A motor's encoder has its own bearings, and its hub is screwed rigidly to the motor's shaft. Its body needs a holder that stops it from turning, yet gives way when the shaft runs out, or the encoder's bearings are overloaded.

What the holder must do:
- Fix to two posts with M3 threads on the x axis, 21 mm either side of the shaft.
- Carry the encoder by two M2 screws on the y axis, 14 mm either side. Post faces and encoder feet lie in planes less than 0.5 mm apart.
- Let a 12 mm hub turn in the middle.
- Follow 0.03 mm of run-out in any direction with less than 6 N.
- Be stiff in rotation, since any twist is a position error.
- Fit in a round space of 53 mm.
- Last for billions of turns, at up to 5,000 rpm.

Quantity: 50,000 a year.

Soft sideways in every direction but stiff in rotation: that is two pairs of leaves at right angles, cut in one flat sheet. I stamp it from hard 301 strip, 0.3 mm thick, which springs without heat treatment and doesn't rust.

Two slots, 26 mm long, leave a leaf 0.8 mm wide at each post, which gives in x. Two slots of 24 mm do the same at the encoder's feet, in y. The middle between them stays stiff.

Each post's ear, 6.4 mm wide, holds its leaf at mid-length and leaves two free lengths of 9.8 mm. Four such lengths give 4 × 12EI/l³, about 126 N/mm, so 0.03 mm of run-out costs about 4 N. The other pair is much the same. In rotation the leaves are pulled along their length, where they hardly stretch.

The 14 mm centre hole clears the hub by 1 mm, and the ears end 24.2 mm from the axis.

The part in build123d (millimetres):

```python
"""Spring plate."""

from math import cos, radians, sin
from build123d import *

M3_CLEAR = 3.4
INNER_SCREW_R = 21  # from the shaft's axis to each post's screw
PLATE_T = 0.3
PLATE_BORE = 14
PLATE_HOLE = 2.4
PLATE, PLATE_WAIST, PLATE_HORN, POST_EAR, FOOT_EAR = (37.2, 31), 25, 5, 6.4, 5
LEAF_W, POST_SLOT, FOOT_SLOT = 0.8, (26, 2.2), (24, 1.2)  # two crossed pairs of leaves: 120 N/mm across the shaft, 750 N m a radian about it
ENCODER_SCREW_R = 14


def turned_by(corner, angle):
    x, y, a = corner[0], corner[1], radians(angle)
    return (x * cos(a) - y * sin(a), x * sin(a) + y * cos(a), *corner[2:])


def around(corners, count, start=0):
    return [turned_by(c, start + k * 360 / count) for k in range(count) for c in corners]


POSTS = around([(INNER_SCREW_R, 0)], 2)
ENCODER_SCREWS = around([(ENCODER_SCREW_R, 0)], 2, 90)

# Slots part four leaves from a stiff middle: those at the posts give in x, those at the encoder's feet in y
with BuildPart() as plate:
    with BuildSketch() as sketch:
        Rectangle(PLATE[0], PLATE_WAIST)
        with GridLocations(PLATE[0] - PLATE_HORN, 0, 2, 1):
            Rectangle(PLATE_HORN, PLATE[1])
        SlotCenterToCenter(2 * INNER_SCREW_R, POST_EAR)
        SlotCenterToCenter(2 * ENCODER_SCREW_R, FOOT_EAR, rotation=90)
        fillet(sketch.vertices().filter_by(lambda v: min(abs(abs(v.X) - PLATE[0] / 2), abs(abs(v.Y) - PLATE_WAIST / 2), abs(abs(v.Y) - PLATE[1] / 2)) < 1e-3), 0.5)
        with GridLocations(PLATE[0] - 2 * LEAF_W - POST_SLOT[1], 0, 2, 1):
            SlotOverall(*POST_SLOT, rotation=90, mode=Mode.SUBTRACT)
        with GridLocations(0, PLATE_WAIST - 2 * LEAF_W - FOOT_SLOT[1], 1, 2):
            SlotOverall(*FOOT_SLOT, mode=Mode.SUBTRACT)
        Circle(PLATE_BORE / 2, mode=Mode.SUBTRACT)
    extrude(amount=PLATE_T)
    with Locations(POSTS):
        Hole(M3_CLEAR / 2)
    with Locations(ENCODER_SCREWS):
        Hole(PLATE_HOLE / 2)

result = plate.part
```
